Where a spraying drone's skid touches the ground, a foot has to keep the painted 25 mm aluminium tube off stones and concrete, and to grip on wet ground. The tube's straight bottom run is 63 mm long, between bends of 50 mm radius over which the foot must be fitted, and its axis lies 20 mm above the ground. Four feet share the full 670 N, and a landing on one corner puts all of it on one. The foot must not creep along the tube or need a fastener, and it meets sun, water and field chemicals. Allow for 2,000 a year.

EPDM stands up to sun, water and most water-based spray, and it stretches enough to pass the bends, so the foot is a plain sleeve moulded in one piece. Its bore is 24.4 mm. Stretched by 2.5 % over the 25 mm tube, it grips without glue or a clamp.

The outside is 40 mm, which the axis height sets, and it keeps the tube 7.5 mm off the ground. At 38 mm long it lies wholly on the 63 mm straight run. Four ribs, each 6 mm wide at a pitch of 9.5 mm, stand on a sleeve 3.3 mm thick. They give under a hard landing and bite into soft ground, and the thin sleeve between them lets the collar follow the bend as it is pushed on. The ribs' tips are rounded by 2 mm.

The model, in CadQuery:

```python
"""Skid collar."""

import cadquery as cq

SKID_D = 25
COLLAR_D = 40
COLLAR_L = 38
COLLAR_RIBS = 4
COLLAR_BORE = 24.4  # stretched over the tube

r, pitch = COLLAR_D / 2, COLLAR_L / COLLAR_RIBS
core = SKID_D / 2 + 3

collar = cq.Workplane("XY").cylinder(COLLAR_L, core)
rib = cq.Workplane("XY").cylinder(6, r).edges("%CIRCLE").fillet(2)
for i in range(COLLAR_RIBS):
    collar = collar.union(rib.translate((0, 0, (i - (COLLAR_RIBS - 1) / 2) * pitch)))
collar = collar.cut(cq.Workplane("XY").cylinder(COLLAR_L + 2, COLLAR_BORE / 2))

result = collar
```
